- Needed: 200,000 a year of a tinted insert that makes a toy drone's eyes and roof vents glow. It fits up into the drone's ABS canopy from below and stays there.
- Datum: craft centre at floor level, z up, nose to −y.
- Canopy roof: 1.3 mm thick, smooth inside. On the centre line its inner face runs from y = −14.9, z = 15.2 up to z = 21.7 at y = −1. The full surface is supplied.
- Eye holes: centres at x = ±4.7, y = −14.3, z = 17.1, facing forward and up. Behind each, an oval shaft of 3.2 × 2.3 mm, measured in the eye's own plane, runs straight down.
- Three vents, each of three joined hexagons 1.85 wide and 3.45 long, with the outline drawn in by 0.33. Rear hexagons centre on (0, −6.1) and (±3.7, −0.5); the other two lie 2.8 further forward, 0.925 to either side.
- Lamps sit behind and below the eyes. A wire under the roof, at y = −3.4 and further back, reaches z = 19.7.
- No load but falls of the craft from 1 m.

One piece can serve both eyes and all three vents, because they lie under one continuous roof. It is moulded in amber SAN, which is clear, stiff enough for a thin shell and bonds well to ABS. The mould is polished so that light passes cleanly.

The shell is 0.85 mm thick and follows the roof with a nominal 0.05 mm gap for adhesive. That thickness also keeps it above the wire. In plan it is 14.8 mm wide at the eyes and narrows toward the rear vents, covering every opening with a margin to bond on.

Nine small bosses rise into the vents' hexagons, 0.13 mm clear of the edges. They stop 0.45 mm below the outer skin, so a flat floor doesn't scuff them. Two oval eyes rise in the shafts with about 0.1 mm clearance at each end of the oval. They are set 0.12 mm straight down from the shafts' ovals. Set back as far along the eyes' tilted axes, they would overlap the shafts' rear walls by 0.02 mm, with 0.17 mm free in front. Straight down leaves about 0.07 mm in front and behind; that fit has to be tested. Their sides run vertically with 1° of draft, so the lens goes straight up into the canopy and also leaves a two-plate mould without slides.

The part in CadQuery (millimetres):

```python
"""Lens."""

import math
import cadquery as cq

CANOPY_ROWS = [(0, -16.9, 20.9, 23.0), (3.0, -16.7, 20.8, 22.8), (5.2, -16.3, 20.5, 22.5), (8.0, -15.5, 17.9, 21.4),
               (9.7, -14.6, 15.4, 20.3), (11.1, -13.5, 12.7, 19.1)]
CANOPY_BASE, CROWN_Y, BROW_FULL, TAIL_FULL = 7.0, -1.0, 4.1, 2.9
CANOPY_WALL = 1.3
EYE = (5.0, -15.2, 17.3)
EYE_TILT = 52
EYE_HOLE = (1.65, 1.2)
EYE_DEPTH, EYE_RISE, EYE_DRAFT = 0.9, 0.4, math.tan(math.radians(1))
CELL_PITCH = 1.85
ROW_PITCH = 2.8
FIRST_ROW_Y = -11.7
COMB_TIP = 0.65
VENTS = [(2, 0), (4, 2), (4, -2)]  # row and column of each vent's rear lobe
LENS_T, LENS_GAP, LENS_Z, LENS_SUNK = 0.85, 0.05, 15.2, 0.45
LENS_EDGE = [(7.4, -17.0), (7.4, -12.0), (5.8, -8.0), (5.8, -1.5), (4.6, 1.8)]


def blend(rows, x):
    """The row at x, on smooth curves through the given rows that never overshoot them."""
    rates = [[(v - u) / (b[0] - a[0]) for u, v in zip(a, b)] for a, b in zip(rows, rows[1:])]
    slopes = [rates[0], *([2 * p * q / (p + q) if p * q > 0 else 0 for p, q in zip(a, b)] for a, b in zip(rates, rates[1:])), rates[-1]]
    k = min(max(sum(r[0] <= x for r in rows) - 1, 0), len(rows) - 2)
    h = rows[k + 1][0] - rows[k][0]
    t = (x - rows[k][0]) / h
    return [(1 + 2 * t) * (1 - t) ** 2 * a + t * (1 - t) ** 2 * h * p + t * t * (3 - 2 * t) * b + t * t * (t - 1) * h * q
            for a, b, p, q in zip(rows[k], rows[k + 1], slopes[k], slopes[k + 1])][1:]


def steps(a, b, count):
    return [a + (b - a) * k / (count - 1) for k in range(count)]


def both_sides(half):
    """A symmetric outline from its half on +x."""
    return [*half, *((-x, y) for x, y in reversed(half))]


def spaced(points, count):
    """Points at even steps along a fine polyline."""
    run = [0]
    for a, b in zip(points, points[1:]):
        run.append(run[-1] + (b - a).Length)
    spots = [(sum(r <= s for r in run) - 1, s) for s in steps(0, run[-1], count)[1:-1]]
    return [points[0], *(points[i] + (points[i + 1] - points[i]) * ((s - run[i]) / (run[i + 1] - run[i])) for i, s in spots), points[-1]]


def curve(points):
    return cq.Edge.makeSpline(points, parameters=list(range(len(points))))


def arch(points):
    """A spline through the points, closed by a line."""
    return cq.Wire.assembleEdges([curve(points), cq.Edge.makeLine(points[-1], points[0])])


def canopy_row(x, wall=0.0):
    """Front, tail and crown of the section at x, wall inside the skin."""
    rows = [(-r[0], *r[1:]) for r in CANOPY_ROWS[:0:-1]] + CANOPY_ROWS
    here, before, after = (blend(rows, x + d) for d in (0, -1, 1))
    return [size + way * wall * math.hypot(1, (b - a) / 2) for size, a, b, way in zip(here, before, after, (1, -1, -1))]


def crown_z(x, y, wall=0.0):
    front, tail, top = canopy_row(x, wall)
    end, full = (front, BROW_FULL) if y < CROWN_Y else (tail, TAIL_FULL)
    return CANOPY_BASE + (top - CANOPY_BASE) * (1 - ((y - CROWN_Y) / (end - CROWN_Y)) ** 2) ** (1 / full)


def canopy_body(wall):
    """The smooth room inside the skin, lofted from flank to flank."""
    half = CANOPY_ROWS[-1][0]
    sections = []
    for x in steps(-half, half, 11):
        front, tail, _ = canopy_row(x, wall)
        ys = [CROWN_Y + math.cos(t) * (CROWN_Y - front if t > math.pi / 2 else tail - CROWN_Y) for t in steps(math.pi, 0, 241)[1:-1]]
        fine = [cq.Vector(x, front, CANOPY_BASE), *(cq.Vector(x, y, crown_z(x, y, wall)) for y in ys), cq.Vector(x, tail, CANOPY_BASE)]
        sections.append(arch(spaced(fine, 25)))
    return cq.Solid.makeLoft(sections)


def comb_cell(row, column):
    """One whole mesh of the honeycomb, in plan."""
    x, y = column * CELL_PITCH, FIRST_ROW_Y + row * ROW_PITCH
    side = (ROW_PITCH - COMB_TIP) / 2
    return [(x + dx, y + dy) for dx, dy in ((0, -side - COMB_TIP), (CELL_PITCH / 2, -side), (CELL_PITCH / 2, side),
                                            (0, side + COMB_TIP), (-CELL_PITCH / 2, side), (-CELL_PITCH / 2, -side))]


def inset(outline, by):
    """An anticlockwise outline with every edge moved inward."""
    points = [cq.Vector(*p) for p in outline]
    inward = [cq.Vector(0, 0, 1).cross(b - a).normalized() for a, b in zip(points, points[1:] + points[:1])]
    return [(p + (a + b) * (by / (1 + a.dot(b)))).toTuple()[:2] for p, a, b in zip(points, inward[-1:] + inward, inward)]


def on_crown(outline, levels):
    """A bevelled plug on the crown's slope. Levels: (inset, height above the skin)."""
    x, y = (sum(v) / len(outline) for v in zip(*outline))
    dx, dy = crown_z(x + 0.5, y) - crown_z(x - 0.5, y), crown_z(x, y + 0.5) - crown_z(x, y - 0.5)
    return cq.Solid.makeLoft([cq.Wire.makePolygon([cq.Vector(p, q, crown_z(x, y) + dx * (p - x) + dy * (q - y) + height * math.hypot(1, dx, dy))
                                                   for p, q in inset(outline, by)], close=True) for by, height in levels], True)


def eye_plane(side):
    tilt = math.radians(EYE_TILT)
    return cq.Plane(origin=(side * EYE[0], *EYE[1:]), xDir=(math.sin(tilt), side * 0.22, 0),
                    normal=(side * 0.22, -math.sin(tilt), math.cos(tilt)))


def eye_shafts(less=0.0, drop=10.0):
    """From each oval a drafted shaft runs straight down inside the face; the lens's eyes come up through it."""
    shafts = []
    for side in (1, -1):
        oval = eye_plane(side)
        centre = oval.origin + oval.zDir * (0.05 - EYE_DEPTH)
        ends = []
        for down in (0, drop):
            grow = down * EYE_DRAFT
            # the lens's smaller ovals are set straight down, so that they stay centred in the shafts
            plane = cq.Plane(centre - cq.Vector(0, 0, less + down), oval.xDir, oval.zDir)
            ends.append(cq.Workplane(plane).center(0, EYE_RISE)
                        .ellipse(EYE_HOLE[0] - 0.05 - less + grow, EYE_HOLE[1] - 0.05 - less + grow / oval.zDir.z).val())
        shafts.append(cq.Solid.makeLoft(ends))
    return shafts


def make_lens():
    """The amber insert behind the eyes and the vents."""
    outline = both_sides(LENS_EDGE)
    plan = cq.Sketch().polygon([*outline, outline[0]]).vertices().fillet(1.0)
    lens = (
        cq.Workplane("XY", origin=(0, 0, LENS_Z - 1))
        .placeSketch(plan)
        .extrude(10)
        .intersect(cq.Workplane(obj=canopy_body(CANOPY_WALL)).translate((0, LENS_GAP / 2, -LENS_GAP)))
    )
    # a faceted boss rises into each lobe of each vent
    for row, column in VENTS:
        for forward, across in ((0, 0), (1, 0.5), (1, -0.5)):
            lens = lens.union(cq.Workplane(obj=on_crown(
                comb_cell(row - forward, column + across),
                ((0.46, -CANOPY_WALL - 0.5), (0.46, -LENS_SUNK - 0.3), (0.7, -LENS_SUNK)))))
    for shaft in eye_shafts(0.12, 3.0):
        lens = lens.union(cq.Workplane(obj=shaft))
    lens = lens.cut(cq.Workplane(obj=canopy_body(CANOPY_WALL + LENS_GAP + LENS_T)))
    above = cq.Workplane("XY", origin=(0, 0, LENS_Z)).box(60, 60, 20, centered=(True, True, False))
    return lens.intersect(above)


result = make_lens()
```
